A hardened worm closes a robot's gripper through this toothed part, which turns the left finger's link with up to 3 N m; 1,000 are needed a year. About the link's pivot, a 4 mm pin, with 180° pointing at the worm when the link is at zero: the worm's axis is 35 mm away, and it has module 1, one right-hand start, a 12 mm pitch diameter and 14 mm of length; a 3 mm pin at 10 mm and -67.4° ties the part to the link, whose slot is 6.2 wide; and a fixed 4 mm pin stands in the same plane at 21.2 mm and -135°. The link turns from -5.5 to 42°, and at 9° the worm's thread must meet a tooth gap on the centre line.

The centre distance leaves a pitch radius of 35 - 6 = 29, so the full wheel would have 58 teeth. Only 47.5° of it is used, so I mill a fan with 12 whole teeth. At both ends of the swing at least 1.6 pitches remain beyond the centre line. The teeth are hobbed at the worm's 4.8°, with a gap placed where the brief asks for it and 0.12 of backlash.

Phosphor bronze runs well on hard steel and beds in. At 3 N m a tooth carries 3 / 0.029 = 103 N. On 6 mm of width that bends it with about 40 MPa.

The pivot bore and the pin hole on a short tail are reamed 0.02 under size, so both pins are pressed in and the part can't rock on its link. The tail's pin takes 300 N. A notch 5 wide in the fan's flank lets the fixed pin in when the gripper is open.

CAD program (build123d, mm):

```python
"""Left sector. The origin is the link's pivot, midway through the thickness; +X points to the brief's 161.7°, so the tail, at -67.4° there, lies at 130.9° here."""

import math
from dataclasses import dataclass
from build123d import *

POSE = {"J1": 3.5, "J2": -28, "J3": -37.5, "J4": -1.5, "J5": 65.5, "J6": -3, "grip": 9}
LIMITS = {"J1": (-360, 360), "J2": (-118, 120), "J3": (-225, 11), "J4": (-360, 360), "J5": (-97, 180), "J6": (-360, 360), "grip": (-5.5, 42)}
PRESS = 0.02
DRILL_POINT = 140
PITCH = {2: 0.4, 2.5: 0.45, 3: 0.5, 4: 0.7, 5: 0.8, 6: 1, 8: 1}
OUTER_PIVOT = (35, -59)
INNER_PIVOT = (20, -74)
KNEE = (20, -48)
TONGUE_T = 6
PIN_D = 4
DRIVE_PIN = (3, 10)
FINGER_PIN = (INNER_PIVOT[0] - OUTER_PIVOT[0], INNER_PIVOT[1] - OUTER_PIVOT[1])
MODULE, TEETH, PRESSURE_ANGLE, BACKLASH = 1, 58, 20, 0.12
WORM_D = 2 * OUTER_PIVOT[0] - MODULE * TEETH
WORM_LEAD = math.pi * MODULE
WORM_HELIX = math.degrees(math.atan(MODULE / WORM_D))
SECTOR_SPAN, SECTOR_MIDDLE, SECTOR_HUB, SECTOR_NOTCH = 74, 162, 16, 5


@dataclass
class Holes:
    """Like holes. Each runs from its place along that place's -Z."""
    places: list
    d: float
    depth: float
    tapped: bool = False
    reamed: bool = False
    through: bool = False
    sink: float = 0  # diameter of a countersink
    counterbore: tuple = ()  # diameter, depth
    runout: float = 0.6  # drilled beyond a reamer's end
    point: float = DRILL_POINT

    drill = property(lambda s: s.d - PITCH[s.d] if s.tapped else round(s.d - 0.2, 1) if s.reamed else s.d)
    drilled = property(lambda s: s.depth + (0 if s.through else 1.6 * PITCH[s.d] if s.tapped else s.runout * s.reamed))


def spots(points, z, up=True):
    return [Pos(x, y, z) * Rot(X=0 if up else 180) for x, y in points]


def polar(radius, angle):
    return radius * math.cos(math.radians(angle)), radius * math.sin(math.radians(angle))


def broken(profile):
    """A closed profile of (diameter, z) or (diameter, z, chamfer), with its chamfers drawn out."""
    points = []
    for k, (d, z, *edge) in enumerate(profile):
        for other in (profile[k - 1], profile[(k + 1) % len(profile)]) if edge else ():
            share = edge[0] / math.hypot((other[0] - d) / 2, other[1] - z)
            points.append((d + (other[0] - d) * share, z + (other[1] - z) * share))
        points += [] if edge else [(d, z)]
    return points


def half_section(profile):
    return Face(Wire.make_polygon([(d / 2, 0, z) for d, z in broken(profile)]))


def turned(profile):
    return Solid.revolve(half_section(profile), 360, Axis.Z)


def drill(*patterns):
    """Cuts holes in the piece that is being built."""
    cutters = []
    for holes in patterns:
        d, depth = holes.d, holes.depth
        if holes.counterbore:
            mouth = [(holes.counterbore[0], 0), (holes.counterbore[0], -holes.counterbore[1]), (d, -holes.counterbore[1])]
        else:
            mouth = [(holes.sink + 0.4, 0.2), (d, (d - holes.sink) / 2)] if holes.sink else [(d, 0)]
        point = holes.drill / 2 / math.tan(math.radians(holes.point / 2))
        pilot = [(holes.drill, -depth), (holes.drill, -holes.drilled)] if holes.drilled > depth else []
        end = [(0, -depth)] if holes.through else [*pilot, (0, -holes.drilled - point)]
        cutter = turned([(0, 0.3), (mouth[0][0], 0.3), *mouth, (d, -depth), *end]).clean()
        cutters += [place * cutter for place in holes.places]
    add(cutters, mode=Mode.SUBTRACT)


def bar(a, b, width):
    """A flat bar with round ends about two points."""
    a, b = Vector(*a), Vector(*b)
    along = (b - a).normalized() * width / 2
    side = Vector(-along.Y, along.X)
    return Face(Wire([Edge.make_line(a - side, b - side), Edge.make_three_point_arc(b - side, b + along, b + side),
                      Edge.make_line(b + side, a + side), Edge.make_three_point_arc(a + side, a - along, a - side)]))


def sector_turn(side):
    """Angle of a sector on its link. The left one is half a tooth further on, as it meets the other side of the worm."""
    tooth = 360 / TEETH
    mesh = 180 - POSE["grip"] + (0 if side > 0 else tooth / 2)
    return mesh + tooth * round((SECTOR_MIDDLE - mesh) / tooth)


KNEE_ANGLE = math.degrees(math.atan2(KNEE[1], KNEE[0]))


def sector_outline(side):
    """The blank: a hub, a tail for the drive pin, and the fan that takes the teeth, notched for the fixed pin."""
    reach, first_met = math.hypot(*FINGER_PIN), math.degrees(math.atan2(FINGER_PIN[1], FINGER_PIN[0])) - LIMITS["grip"][1] - 1
    tip, middle = MODULE * (TEETH / 2 + 1), SECTOR_MIDDLE - sector_turn(side)
    first, last = (round((middle + half) * TEETH / 360 + 0.5) * 360 / TEETH - 180 / TEETH for half in (-SECTOR_SPAN / 2, SECTOR_SPAN / 2))
    with BuildSketch(mode=Mode.PRIVATE) as outline:
        with BuildLine():
            Polyline(polar(tip, last), (0, 0), polar(tip, first))
            CenterArc((0, 0), tip, first, last - first)
        make_face()
        Circle(SECTOR_HUB / 2)
        add(bar((0, 0), polar(DRIVE_PIN[1], KNEE_ANGLE - sector_turn(side)), 9))
        fillet([corner for corner in outline.vertices() if abs(math.hypot(corner.X, corner.Y) - SECTOR_HUB / 2) < 0.01], 3.2)
        SlotArc(Edge.make_three_point_arc(*(polar(reach, first_met - sector_turn(side) + turn) for turn in (0, 20, 40))), SECTOR_NOTCH, mode=Mode.SUBTRACT)
        fillet(outline.vertices().sort_by_distance(polar(reach, last))[:2], 1.5)
    return outline.face()


def sector_holes(side):
    return [Holes(spots([(0, 0)], TONGUE_T / 2), PIN_D - PRESS, TONGUE_T, reamed=True, through=True),
            Holes(spots([polar(DRIVE_PIN[1], KNEE_ANGLE - sector_turn(side))], TONGUE_T / 2), DRIVE_PIN[0] - PRESS, TONGUE_T, reamed=True, through=True)]


def tooth_gap():
    """The room between two involute teeth, about +X."""
    pitch = MODULE * TEETH / 2
    base = pitch * math.cos(math.radians(PRESSURE_ANGLE))
    unwound = lambda r: math.tan(math.acos(base / r)) - math.acos(base / r)
    half = lambda r: math.degrees((WORM_LEAD / 2 + BACKLASH) / 2 / pitch + unwound(r) - unwound(pitch))
    right, left = ([polar(r, side * half(r)) for r in (pitch - 1.25 * MODULE, pitch, pitch + 1.2 * MODULE)] for side in (-1, 1))
    return Wire([Edge.make_three_point_arc(*right), Edge.make_line(right[2], left[2]), Edge.make_three_point_arc(*left[::-1]), Edge.make_line(left[0], right[0])])


side = -1

twist = math.degrees(TONGUE_T * math.tan(math.radians(WORM_HELIX)) / (MODULE * TEETH / 2))
gap = Solid.make_loft([Pos(Z=way * TONGUE_T) * Rot(Z=way * twist) * tooth_gap() for way in (-1, 1)], ruled=True)
with BuildPart() as piece:  # hobbed straight through; the hard worm beds a throat in when the gripper is run in
    extrude(sector_outline(side), TONGUE_T / 2, both=True)
    add([Rot(Z=(k + 0.5) * 360 / TEETH) * gap for k in range(-8, 8)], mode=Mode.SUBTRACT)
    drill(*sector_holes(side))

result = piece.part
```
